On a spring divider, an M4 adjusting screw is fixed to one leg through a swivelling post. Design the post, 8,000 a year.

The leg is flat, 2.9 mm thick, with a 3.5 mm hole for the post. Measured from the leg's upper face, the screw's axis runs parallel to the leg at 4.25 mm and crosses the post's axis. The screw is bonded in place and pulls with up to 45 N. As the divider opens, the post must turn freely in the leg through 35.6°, without rocking enough to bind.

When the tool is closed, the side of a neighbouring post is 6.5 mm from this post's axis. The post has to stay in the leg for good, and fitting it must not jam the swivel.

A shoulder rivet gives a permanent swivel in one piece. It is turned from C10C, soft enough to rivet, then cross-drilled and tapped M4.

The head is 7 mm across, leaving 1.5 mm of wall beside the thread and clearing the neighbour by 3 mm. It is 8.5 mm high, so the screw passes through its middle.

The shank is 3.4 mm in the 3.5 mm hole, and 3.0 mm long for a 2.9 mm leg. That 0.1 mm of end float keeps the post free after riveting, and the shoulder and rolled head limit tilt before the shank binds.

The tail is hollow, 3 mm outside with a 2.2 mm bore. Its section is 3.3 mm² against 9.1 mm² for the shank, so it rolls over at about a third of the load that would swell the shank. Rolled, it forms a 4.8 mm head behind the leg.

CAD program (FreeCAD, mm):

```python
"""Anchor post."""

import FreeCAD as App
import Part
from FreeCAD import Vector

LEG_T = 2.9  # 3 mm strip, ground on both faces
POST_HOLE = 3.5
POST_D, POST_H = 7, 8.5
SCREW_H = POST_H / 2
SHANK_D, SHANK_L = POST_HOLE - 0.1, LEG_T + 0.1  # shoulder and rivet head take the tilt before the shank does
TAIL_D, TAIL_BORE, TAIL_L = 3, 2.2, 1.7  # hollow, so that it rolls over at a third of the load that would swell the shank
ROLL_D, ROLL_H = 4.8, 0.4  # the tail as rolled
THREAD = 4
EDGE = 0.3  # chamfer of turned rims
cross_hole = THREAD
peened = True

DOWN = Vector(0, 0, -1)

body = Part.makeCylinder(POST_D / 2, POST_H)
body = body.makeChamfer(EDGE, [e for e in body.Edges if e.BoundBox.ZMin > POST_H - 0.01])
shank = Part.makeCylinder(SHANK_D / 2, SHANK_L, Vector(0, 0, 0), DOWN)

shank_end = Vector(0, 0, -SHANK_L)
if peened:
    tail = Part.makeCylinder(ROLL_D / 2, ROLL_H, shank_end, DOWN)
    tail = tail.makeFillet(EDGE, [e for e in tail.Edges if e.BoundBox.ZMax < -SHANK_L - ROLL_H + 0.01])
else:
    tail = Part.makeCylinder(TAIL_D / 2, TAIL_L, shank_end, DOWN)
bore = Part.makeCylinder(TAIL_BORE / 2, TAIL_L, shank_end, DOWN)

screw_hole = Part.makeCylinder(
    cross_hole / 2, 2 * POST_D, Vector(0, -POST_D, SCREW_H), Vector(0, 1, 0)
)

result = body.fuse(shank).fuse(tail).cut(bore).cut(screw_hole).removeSplitter()
Part.show(result)
```
